A 3 W vision processor sits in the head of a robot mower, and this piece takes its heat outside while closing the head's back. From midline x, ground z and front axle y (rearward): the opening is 170 wide at z 274 and 137 at z 323, under a lid. Outside, the head's raked back limits it to y −42 at z 274 and −47 at z 323.

The board, 118 x 38 at z 301, has its rear face at y −65, with M3 holes at x ±51.75, z 291; the processor, 17 x 17 and 2.4 thick, stands on that face at x 0, z 301. A waterproof cover is bonded round the board, on 123.4 x 43. The floor at z 274 has 3.4 mm holes at (±22, −66). Rain and jets reach the outside; no water may reach the board. 12,000 a year.

Plate, fins, bosses and contact pad in one piece mean a die casting at this volume; A380, powder-coated, stands the rain.

The plate is 3 mm thick, closes the opening to within about 2 mm and has its front face at y −60. Eleven upright fins at 11.5 mm pitch, 3.4 mm thick at the root, end at the raked back, so they are 14 mm tall below and 9 above. With the plate they give about 0.018 m². At 6 W/m²K, 3 W warm it by some 28 K, which I'd test, because the lid covers the fins' tops and air must leave to the rear.

An 18 x 18 pad, 17.3 x 17.3 at its tip, ends at y −62.1, 0.5 mm short of the processor's face, and thermal putty fills the gap. A pad that ended exactly on that face would leave nothing for tolerance: if pad or processor came out high, the screws would bend the board over it; if low, each 0.1 mm of air would cost some 40 K at 3 W. The putty, at 3 W/mK, adds only about 2 K. Two bosses hold the board at its 5 mm distance. Their M3 holes are blind and stop 1.8 mm short of the wet side, between two fins, so no screw opens a path for water. Two feet on the floor are tapped from below and lie outside the bonded cover.

CAD program (CadQuery, mm):

```python
"""Heat sink. It closes the back of the head, and cools the vision processor."""

import math
import cadquery as cq

DRAFT, FINE_DRAFT = 1, 0.6
SEAM = 0.3  # between covers
SIDES = (1, -1)
TOWER_REAR = ((-40, 250), (-48, 335))
LEDGE_Z = 274
CAP_UNDER = ((60, 323), (105, 337))
SINK_Y, SINK_T, FINS, FIN_PITCH, FIN_T = -57, 3, 11, 11.5, 3.4
SINK_SCREW, SINK_FOOT = (51.75, 291), (22, -66)
SINK_THREAD, SINK_DRILL = 5.4, 6.2  # the board's screw holes are blind, since the fins stand in the rain
VISION_Z = 301
VISION_GAP = 5
PUTTY_GAP = 0.5  # thermal putty fills it, and takes up the tolerance of pad and processor


def pairs(spots):
    return [(s * p[0], *p[1:]) for p in spots for s in SIDES]


def lean(height, draft):
    return abs(height) * math.tan(math.radians(draft))


low, high, seat = LEDGE_Z, CAP_UNDER[0][1] - SEAM, SINK_Y - SINK_T - VISION_GAP

plate = (
    cq.Sketch()
    .polygon([(-83, low), (83, low), (68, high), (-68, high), (-83, low)])
    .vertices("<Y")
    .fillet(2)
    .reset()
    .vertices(">Y")
    .fillet(3)
    .reset()
)
sink = cq.Workplane("XZ", origin=(0, SINK_Y, 0)).placeSketch(plate).extrude(SINK_T, taper=DRAFT)

fins = (
    cq.Workplane("XZ", origin=(0, SINK_Y, (low + high) / 2))
    .pushPoints([((k - (FINS - 1) / 2) * FIN_PITCH, 0) for k in range(FINS)])
    .rect(FIN_T, high - low - 2)
    .extrude(-17, taper=2)
)
(y0, z0), (y1, z1) = TOWER_REAR
behind = (
    cq.Workplane(cq.Plane(origin=(0, y0, z0), xDir=(1, 0, 0), normal=(0, z1 - z0, y0 - y1)))
    .workplane(offset=-1)
    .rect(300, 300)
    .extrude(50)
)
sink = sink.union(fins.cut(behind))

boss_length = SINK_Y - 1 - seat
bosses = (
    cq.Workplane("XZ", origin=(0, SINK_Y - 1, 0))
    .pushPoints(pairs([SINK_SCREW]))
    .circle(6.4 / 2 + lean(boss_length, 3))
    .extrude(boss_length, taper=3)
)
sink = sink.union(bosses)

# pad over the processor
pad_end = SINK_Y - SINK_T - VISION_GAP + 2.4 + PUTTY_GAP
pad = (
    cq.Workplane("XZ", origin=(0, SINK_Y - 1, VISION_Z))
    .placeSketch(cq.Sketch().rect(18, 18).vertices().fillet(2).reset())
    .extrude(SINK_Y - 1 - pad_end, taper=5)
)
sink = sink.union(pad)

feet = (
    cq.Workplane("XZ", origin=(0, SINK_Y, LEDGE_Z + 5.4 / 2))
    .pushPoints([(s * SINK_FOOT[0], 0) for s in SIDES])
    .rect(10, 5.4)
    .extrude(SINK_Y - (SINK_FOOT[1] - 5), taper=FINE_DRAFT)
)
sink = sink.union(feet)

for d, depth in ((3, SINK_THREAD), (2.5, SINK_DRILL)):
    sink = sink.cut(
        cq.Workplane("XZ", origin=(0, seat, 0))
        .pushPoints(pairs([SINK_SCREW]))
        .circle(d / 2)
        .extrude(-depth)
    )
sink = sink.cut(
    cq.Workplane("XY", origin=(0, 0, low - 1))
    .pushPoints(pairs([SINK_FOOT]))
    .circle(3 / 2)
    .extrude(7)
)

result = sink
```
